Three of these gears link the motor's pinion to the ring gear in each wheel hub of a four-wheeled robot, 3,600 a year in all. The pinion has 21 teeth and the ring 93, both module 0.8 on one axis, and this gear's centre lies 22.8 mm from it; it runs on a sealed ball bearing, 16 mm outside and 5 mm wide, whose outer ring turns with the gear and whose inner ring is held by a fixed pin and a 10 mm spacer. Each mesh carries up to 135 N in both directions at about 600 rpm, and the ring's teeth are 8.8 mm wide.

The ring and pinion leave (93 - 21) / 2 = 36 teeth, and 0.8 × (21 + 36) / 2 confirms the 22.8 mm centre distance. Every tooth is loaded on both flanks, once by the pinion and once by the ring, so the gear is 16MnCr5, hobbed and case-hardened.

It is 8 mm wide, 0.8 mm less than the ring's teeth, and the bearing sits in the middle of that width, so the tooth forces don't tilt it.

The bearing's outer ring turns against the load and would creep in a loose seat. It is pressed into a bore of 15.99 mm, ground after hardening because the quench moves it by more than the fit allows. A lip 1.5 mm thick stops it at one end. The lip's 13.5 mm opening clears the 10 mm spacer, which stands still while the gear turns.

A grinding wheel can't finish a sharp corner between bore and lip, and the ridge left there would hold the bearing off the lip. So the bore ends in a relief groove against the lip, 1 mm wide and 16.6 mm in diameter, turned before hardening; 4 mm of the bearing's width still lies in the ground seat.

The model, in FreeCAD:

```python
"""Planet gear."""

import FreeCAD as App
import Part
from FreeCAD import Vector
from math import acos, cos, degrees, pi, radians, sin, tan

OUTER_PRESS = 0.012  # off the seat of a bearing's turning outer ring: M7
PLANET_BEARING = (8, 10.6, 16, 5)
PLANET_BEARING_Z = 15
MODULE = 0.8
PLANET_TEETH = 36
BACKLASH = 0.06
PLANET_FACE = (13.5, 21.5)
RELIEF_D, RELIEF_W = 16.6, 1  # the groove against the lip, where the bore's grinding wheel runs out


def polar(radius, angle, z):
    return Vector(radius * cos(radians(angle)), radius * sin(radians(angle)), z)


def seat_radius(bearing):
    return (bearing[2] - OUTER_PRESS) / 2


def tooth_half(teeth, radius, thinner, module, angle):
    """Half the angle of an involute tooth at that radius."""
    base = module * teeth / 2 * cos(radians(angle))
    involute = lambda roll: tan(roll) - roll
    return degrees((pi * module / 2 - thinner) / (module * teeth) + involute(radians(angle)) - involute(acos(min(1, base / radius))))


def gear_teeth(teeth, root, tip, thinner, z, module=MODULE, angle=20):
    """For each tooth, its points from root to root."""
    base = module * teeth / 2 * cos(radians(angle))
    radii = [root, base, (base + tip) / 2, tip]
    return [[polar(r, 360 * k / teeth + side * tooth_half(teeth, r, thinner, module, angle), z) for side in (-1, 1) for r in radii[::-side]] for k in range(teeth)]


def gear_face(teeth):
    edges = []
    for tooth, following in zip(teeth, [*teeth[1:], teeth[0]]):
        edges += [
            Part.LineSegment(tooth[0], tooth[1]).toShape(),
            Part.Arc(*tooth[1:4]).toShape(),
            Part.LineSegment(tooth[3], tooth[4]).toShape(),
            Part.Arc(*tooth[4:7]).toShape(),
            Part.LineSegment(tooth[6], tooth[7]).toShape(),
            Part.LineSegment(tooth[7], following[0]).toShape(),
        ]
    return Part.Face(Part.Wire(edges))


def tip_radius(teeth):
    return MODULE * (teeth / 2 + 1)


def spur_teeth(teeth, z):
    return gear_teeth(teeth, MODULE * (teeth / 2 - 1.25), tip_radius(teeth), BACKLASH, z)


PLANET_LIP_Z = PLANET_BEARING_Z + PLANET_BEARING[3]
bottom, top = PLANET_FACE
seat = seat_radius(PLANET_BEARING)

gear = gear_face(spur_teeth(PLANET_TEETH, bottom)).extrude(Vector(0, 0, top - bottom))

# The bore: its chamfer, the bearing's seat, the relief groove and the hole in the lip
gear = gear.cut([
    Part.makeCone(seat + 0.4, seat, 0.4, Vector(0, 0, bottom)),
    Part.makeCylinder(seat, PLANET_LIP_Z - RELIEF_W - bottom, Vector(0, 0, bottom)),
    Part.makeCylinder(RELIEF_D / 2, RELIEF_W, Vector(0, 0, PLANET_LIP_Z - RELIEF_W)),
    Part.makeCylinder(6.75, top - bottom, Vector(0, 0, bottom)),
])

result = gear
Part.show(result)
```
